Where a servo's lead leaves the case, something has to stop it from being pulled off its solder joints or chafed and kinked at the edge. The lead is a flat ribbon of three wires, each 1.3 mm across. It passes through the middle of an opening 5.6 mm wide and 2.6 mm high in a 1 mm wall, which is split across its height, so the two halves of the case close onto whatever lies in it. Inside, a circuit board starts 2.5 mm behind the wall's outer face, and the floor is 1.8 mm below the lead's centre. Expect vibration, dust and careless tugging.

Closing the case can do the clamping, if the sleeve is soft and a little too tall. I make its neck 2.9 mm high for the 2.6 mm opening, so the two halves squeeze it by 0.3 mm onto the ribbon and shut out dust. That calls for an elastomer, and TPE can be injection moulded.

Flanges of 7.0 x 3.5 mm on both sides of the wall stop the sleeve from being pulled out or pushed in. Each is 0.8 mm thick. The inner one ends 1.8 mm behind the outer face, clear of the board, and just clears the floor.

Outside, a tapered boot runs on for 3.4 mm and spreads the bend that would otherwise sit at the edge. The passage is a 3.9 x 1.3 mm slot, the ribbon's own section. A slide forms it, and the mould parts through the lead's plane.

The model, in OpenSCAD:

```openscad
// Strain relief. Along x, from the case's outer face.

$fn = 96;

edge_r = 0.4;
wall = 1.0;
wire_d = 1.3;
// the notch; closing the case squeezes the neck onto the lead
neck_w = 5.6;
neck_h = 2.6;
neck_squeeze = 0.3;
flange_w = 7.0;
flange_h = 3.5;
flange_t = 0.8;
boot_l = 3.4;
boot_taper = 2;

eps = 0.01;

module neck() {
    translate([0, 0, -wall - eps])
        linear_extrude(wall + 2 * eps)
            square([neck_w, neck_h + neck_squeeze], center = true);
}

module flange() {
    linear_extrude(flange_t)
        offset(r = edge_r)
            square([flange_w - 2 * edge_r, flange_h - 2 * edge_r], center = true);
}

module boot() {
    r = 2 * edge_r;
    hull()
        for (x = [-1, 1], y = [-1, 1])
            translate([x * (neck_w / 2 - r), y * ((neck_h + neck_squeeze) / 2 - r), 0])
                cylinder(h = boot_l, r1 = r, r2 = r - boot_l * tan(boot_taper));
}

module lead_slot() {
    linear_extrude(4 * boot_l, center = true)
        hull()
            for (x = [-1, 1])
                translate([x * wire_d, 0])
                    circle(d = wire_d);
}

rotate([90, 0, 90])
    difference() {
        union() {
            neck();
            for (z = [0, -wall - flange_t])
                translate([0, 0, z])
                    flange();
            translate([0, 0, flange_t])
                boot();
        }
        lead_slot();
    }
```
